- Joins the tubes of a drone's landing gear. The same part serves at the top and the bottom of every leg.
- Cross tube: 12 mm outside, runs straight through. Leg: 25 mm outside, 0.6 mm wall, ends in this part.
- The two axes meet. The leg leans 15 degrees from square, along the cross tube.
- The crossings at a leg's two ends are 197.5 mm apart.
- Hard landing: 390 N upward at the foot, which stands 51 mm further out along the upper cross tube, so about 20 N m bends the leg in the plane of the two tubes.
- Both tubes are smooth outside, with no holes across them, and must come out with hand tools.
- Wet grass, stones, sun.
- 800 a year.

A leaning socket that blends into a cross sleeve is awkward to mill and simple to print, so it is PA12 powder. The cross bore is then reamed to 12.05, since a printed bore is too rough to grip a thin tube evenly.

The leg sits 22 mm deep in a 25.2 socket with a 2.1 mm wall. At mid-socket the bending is about 17 N m, which presses the nylon with 6 x 17,000 / (25.2 x 22²) = 8 MPa.

Two M3 bolts do the clamping. One crosses the web 9.2 mm from the cross tube's axis, just clear of it, and pinches that tube. The other closes an ear beside the leg. A 1.5 mm slit serves both, but it opens the socket on the ear's side only; the opposite wall stays closed, because the leg pries there.

Nylon creeps under small heads, so there is room for 9 mm washers, and the inner bolt's round seats, 10.4 mm across, also admit a nut driver.

CAD program (CadQuery, mm):

```python
"""Tee. The cross tube lies along x, the leg leaves along TEE_LEG's z. One bolt pinches the cross tube; the leg's socket is slit on the side of its ear only, and closed where the leg pries."""

from math import cos, radians, sin
import cadquery as cq

M3_CLEAR = 3.4
PRINT_FIT = 0.2
LARGE_WASHER = {3: (9, 0.8, 3.2), 4: (12, 1, 4.3)}  # ISO 7093: outside, thickness, bore
RAIL_D = 12
LEG_D = 25
SPLAY = 15
TEE_FLOOR, TEE_MOUTH, TEE_D, TEE_CROSS_D, TEE_CROSS_LENGTH, TEE_GRIP, TEE_SLIT = 16, 38, 29.4, 16.6, 28, 13, 1.5
TEE_CROSS_BORE = RAIL_D + 0.05  # reamed
TEE_BOLTS, TEE_WASHER, TEE_SEAT_D = [(0, 9.5), (-18.5, 33)], LARGE_WASHER[3], 10.4  # across and along the leg; each seat takes the washer and a nut driver
LEAD_IN = 0.5


def turned(point, angle):
    a = radians(angle)
    return (point[0] * cos(a) - point[1] * sin(a), point[0] * sin(a) + point[1] * cos(a))


def lead_in(d, way, distance):
    """The chamfer of a bore whose mouth looks along way, at that distance from the origin."""
    return cq.Workplane(obj=cq.Solid.makeCone(d / 2 + LEAD_IN, d / 2 - LEAD_IN, 2 * LEAD_IN, pnt=way * distance, dir=way * -1))


ACROSS = cq.Vector(cos(radians(SPLAY)), 0, -sin(radians(SPLAY)))
ALONG = cq.Vector(sin(radians(SPLAY)), 0, cos(radians(SPLAY)))
TEE_LEG = cq.Plane(origin=(0, 0, 0), xDir=ACROSS, normal=ALONG)
TEE_SIDE = cq.Plane(origin=(0, 0, 0), xDir=ACROSS, normal=(0, -1, 0))  # x across the leg, y along it

part = (
    cq.Workplane(TEE_LEG)
    .ellipse(TEE_CROSS_LENGTH / 2 - 2, TEE_CROSS_D / 2 - 0.6)
    .workplane(offset=TEE_FLOOR - 1)
    .ellipse(TEE_D / 2 - 0.1, TEE_D / 2 - 0.2)
    .loft()
)
part = part.union(cq.Workplane("YZ").circle(TEE_CROSS_D / 2).extrude(TEE_CROSS_LENGTH / 2, both=True))
part = part.union(cq.Workplane(TEE_LEG).workplane(offset=TEE_FLOOR - 1.5).circle(TEE_D / 2).extrude(TEE_MOUTH - TEE_FLOOR + 1.5))

# ear
x, z = TEE_BOLTS[1]
ear_r = TEE_WASHER[0] / 2 + 0.2
part = part.union(
    cq.Workplane(TEE_SIDE)
    .moveTo(x + TEE_WASHER[0], z - ear_r)
    .lineTo(x, z - ear_r)
    .threePointArc((x - ear_r, z), (x, z + ear_r))
    .lineTo(x + TEE_WASHER[0], z + ear_r)
    .close()
    .extrude(TEE_GRIP / 2, both=True)
)

part = part.cut(cq.Workplane(TEE_LEG).workplane(offset=TEE_FLOOR).circle((LEG_D + PRINT_FIT) / 2).extrude(TEE_MOUTH))
part = part.cut(cq.Workplane("YZ").circle(TEE_CROSS_BORE / 2).extrude(TEE_CROSS_LENGTH, both=True))

slit = [(-TEE_D, 0), (TEE_D, 0), *(turned(p, -SPLAY) for p in ((TEE_D, TEE_FLOOR + 1), (0, TEE_FLOOR + 1), (0, TEE_MOUTH + 1), (-TEE_D, TEE_MOUTH + 1)))]
part = part.cut(cq.Workplane("XZ").polyline(slit).close().extrude(TEE_SLIT / 2, both=True))

part = part.cut(cq.Workplane(TEE_SIDE).pushPoints(TEE_BOLTS).circle(M3_CLEAR / 2).extrude(20, both=True))
for way in (1, -1):  # seats of head and nut
    part = part.cut(
        cq.Workplane(TEE_SIDE)
        .workplane(offset=way * TEE_GRIP / 2)
        .pushPoints([TEE_BOLTS[0]])
        .circle(TEE_SEAT_D / 2)
        .extrude(way * 12)
    )

part = part.cut(lead_in(LEG_D + PRINT_FIT, ALONG, TEE_MOUTH))
for way in (1, -1):
    part = part.cut(lead_in(TEE_CROSS_BORE, cq.Vector(way, 0, 0), TEE_CROSS_LENGTH / 2))

result = part
```
